Design the removable cover for a vertical corner of the vehicle body; cables and a stop button sit behind it. Heights count from the skins' lower edge, distances from the sharp outer corner.

The 4 mm skins end 190 mm from the corner on both sides, and the cover lies flush with them. A bumper's underside is at 312 mm. The body's corner above is rounded to 16 mm. Tapped M12 lugs lie directly behind the skin plane, 160 mm from the corner, at heights 84 and 274 on each side.

A pocket for the stop button is welded in behind, centred at 214 mm. Its mouth is 60 mm high at 57 mm from the corner on both sides, and flares by 10 degrees towards the corner, measured along the corner's diagonal. People hit that button in a hurry, often without gloves. Expect knocks and rain. 40 a year.

To lie flush on the same lugs the cover takes the skins' thickness, so it is 4 mm S235, laser-cut with one bend. An inner radius of 12 mm gives the 16 mm outside that the body's corner has.

The legs are 189 mm and the height is 311 mm, which leaves 1 mm to the skins and to the bumper, so it lifts off without scraping paint. Four 13.5 mm holes take the M12 screws, two on each leg.

The opening for the pocket wraps round the bend. It is 60 mm high at its ends and widens to about 70 mm where the bend starts, to follow the pocket's flare. Its edges on the flat legs, and all the cover's outer edges, are broken by 0.5 mm because a bare hand goes there fast. A break on the flats alone would run out on the bend: about 17 mm of the opening's outer edge would stay sharp there, both above and below the button, right where the hand goes in. So the 0.5 mm break is carried right round the bend, filed on after bending and before painting.

The model, in FreeCAD:

```python
"""Corner cover. z counts from the floor, with the skins' lower edge at SKIRT_Z; x and y run inward from the sharp outer corner."""

import math
import FreeCAD as App
import Part
from FreeCAD import Vector

DECK_Z = 600
DECK_T = 10
FRAME_TOP = DECK_Z - DECK_T
SKIRT_Z = 238
SKIN_T = 4
EDGE_BREAK = 0.5  # at 45 degrees
COVER_LEG, COVER_R, COVER_GAP = 190, 12, 1
COVER_SCREW_U, COVER_SCREW_Z = 160, (322, 512)
STOP_Z, NOTCH_U, NOTCH_H = 452, 57, 60
POCKET_SLOPE = 10
GUARD_H = 40
CLEAR = {3: 3.4, 4: 4.5, 5: 5.5, 6: 6.6, 8: 9, 10: 11, 12: 13.5, 16: 17.5}

X, Y, Z = Vector(1, 0, 0), Vector(0, 1, 0), Vector(0, 0, 1)
COVER_FACES = [(X, Y), (Y, X)]  # each flat's direction from the corner, then the way into the metal


def folded(leg, thickness, radius, z):
    """The section of bent sheet: two equal legs along x and y, with the sharp outer corner at the origin."""
    bend = radius + thickness
    outer = bend - bend / math.sqrt(2)
    inner = bend - radius / math.sqrt(2)
    return Part.Face(Part.Wire([
        Part.makeLine(Vector(0, leg, z), Vector(0, bend, z)),
        Part.Arc(Vector(0, bend, z), Vector(outer, outer, z), Vector(bend, 0, z)).toShape(),
        Part.makeLine(Vector(bend, 0, z), Vector(leg, 0, z)),
        Part.makeLine(Vector(leg, 0, z), Vector(leg, thickness, z)),
        Part.makeLine(Vector(leg, thickness, z), Vector(bend, thickness, z)),
        Part.Arc(Vector(bend, thickness, z), Vector(inner, inner, z), Vector(thickness, bend, z)).toShape(),
        Part.makeLine(Vector(thickness, bend, z), Vector(thickness, leg, z)),
        Part.makeLine(Vector(thickness, leg, z), Vector(0, leg, z)),
    ]))


LUG_TAPS = [(COVER_SCREW_U, z) for z in COVER_SCREW_Z]
POCKET_RISE = math.tan(math.radians(POCKET_SLOPE))
NOTCH_MOUTH = NOTCH_H / 2 + (NOTCH_U - COVER_R - SKIN_T) / math.sqrt(2) * POCKET_RISE  # half the notch's height on the bend


def stop_notch(along, inward, depth=0, grow=0):
    """The notch's outline on a flat, at this depth in the metal and grown by this much all round."""
    bend = COVER_R + SKIN_T
    mouth = NOTCH_MOUTH
    slope = (mouth - NOTCH_H / 2) / (NOTCH_U - bend)
    slant = math.sqrt(1 + slope ** 2)
    upper = [
        (NOTCH_U + grow, NOTCH_H / 2 + grow * (slant - slope)),
        (bend + grow * (slant - 1) / slope, mouth + grow),
        (-grow, mouth + grow),
    ]
    points = [(u, -v) for u, v in upper[::-1]] + upper
    corners = [along * u + inward * depth + Z * (STOP_Z + v) for u, v in points]
    return Part.makePolygon(corners + corners[:1])


def corner_cover():
    leg, bend = COVER_LEG - COVER_GAP, COVER_R + SKIN_T
    height = FRAME_TOP - GUARD_H - COVER_GAP - SKIRT_Z
    cover = folded(leg, SKIN_T, COVER_R, SKIRT_Z).extrude(Z * height)
    for along, inward in COVER_FACES:
        cover = cover.cut(Part.Face(stop_notch(along, inward)).extrude(inward * bend))
        for u, z in LUG_TAPS:
            cover = cover.cut(Part.makeCylinder(CLEAR[12] / 2, bend, along * u + Z * z, inward))
    return cover.removeSplitter()


def rims(part):
    """The edges round the top, the bottom and the two butt ends."""
    box = part.BoundBox
    edges = []
    for edge in part.Edges:
        c = edge.CenterOfMass
        gaps = (box.ZMax - c.z, c.z - box.ZMin, box.YMax - c.y, box.XMax - c.x)
        if min(abs(gap) for gap in gaps) < 1e-3:
            edges.append(edge)
    return edges


cover = corner_cover()
cover = cover.makeChamfer(EDGE_BREAK, rims(cover))

for along, inward in COVER_FACES:  # the notch's edge on the flats; this break runs out on the bend
    wires = [stop_notch(along, inward, grow=EDGE_BREAK), stop_notch(along, inward, depth=EDGE_BREAK)]
    cover = cover.cut(Part.makeLoft(wires, True, True))

# The notch's edge round the bend, to 2 degrees from each flat, where the flat's own break is still whole within 0.01
bend = COVER_R + SKIN_T
side = [(bend - 2 * EDGE_BREAK, NOTCH_MOUTH - EDGE_BREAK), (bend + EDGE_BREAK, NOTCH_MOUTH + 2 * EDGE_BREAK)]
corners = [Vector(bend + r, bend, STOP_Z + z) for r, z in side + [(r, -z) for r, z in side[::-1]]]
profile = Part.Face(Part.makePolygon(corners + corners[:1]))
profile.rotate(Vector(bend, bend, 0), Z, 182)
cover = cover.cut(profile.revolve(Vector(bend, bend, 0), Z, 86))

result = cover.removeSplitter()
Part.show(result)
```
